This is a two-armed lever for the back of the mower's deck lift. It turns on a flanged plain bush, 18 mm outside and 11 mm long below its flange, on a 16 mm pin.

From that pivot, with the deck raised: the deck hangs from an M10 bolt 150 mm away, 3° above horizontal to the rear. A tie rod pulls on an M10 screw 62 mm away, at 104° from the same horizontal. Both fasten from the inner face, and nothing can be reached on the outer side. The lever swings 58° down. A fixed sleeve ends 12 mm outboard of the inner face, and the bush's 1 mm flange and 1 mm of play must fit in between.

If one rear corner of the deck jams, both stalled actuators can put 300 N m through this lever. On a bank the deck also pulls sideways with about 65 N. Outdoors, 1,000 a year.

Because the screws can only come from the inner face, the lever itself must be the nut. That wants a thick plate: 10 mm S235, with both M10 holes tapped through it. It also just fills the space that the sleeve, the bush's flange and the play leave.

Laser cutting gives the outline; afterwards the bush seat is reamed to 18 mm and the two threads are cut. A forging would need a die for a shape that a flat plate gives already.

The eye round the pivot has a 20 mm radius. Across the bore, 300 N m gives 300,000 / 2,424 = 124 MPa, about half the yield of S235. Both arms taper to 14 mm radius at their ends, which leaves 9 mm of metal round each thread. The corner between the arms has a 20 mm radius, since a jam bends the piece open there. The plate is flat and has no hand, so one piece serves both sides.

The part in OpenSCAD (millimetres):

```openscad
// Rear crank.

$fn = 96;

CRANK_T = 10;
CRANK_BORE = 18;
ARM_L = 150;
ARM_ANGLE = 3;
LEVER_ANGLE = 104;
TIE_R = 62;

function polar(r, angle) = [r * cos(angle), r * sin(angle)];

ARM = polar(ARM_L, ARM_ANGLE);
TIE_PIN = polar(TIE_R, LEVER_ANGLE);

// The face inside a string drawn taut round circles [x, y, r].
module wrapped(circles) {
    hull()
        for (c = circles)
            translate([c[0], c[1]]) circle(r = c[2]);
}

module discs(d, places) {
    for (p = places)
        translate(p) circle(d = d);
}

top = TIE_PIN;
top_r = 14;
fillet_r = 20;

linear_extrude(height = CRANK_T, center = true)
    difference() {
        offset(r = -fillet_r) offset(delta = fillet_r)
            union() {
                wrapped([[0, 0, 20], [ARM[0], ARM[1], 14]]);
                wrapped([[0, 0, 20], [top[0], top[1], top_r]]);
            }
        // bush seat H7, two M10
        circle(d = CRANK_BORE);
        discs(10, [ARM, TIE_PIN]);
    }
```
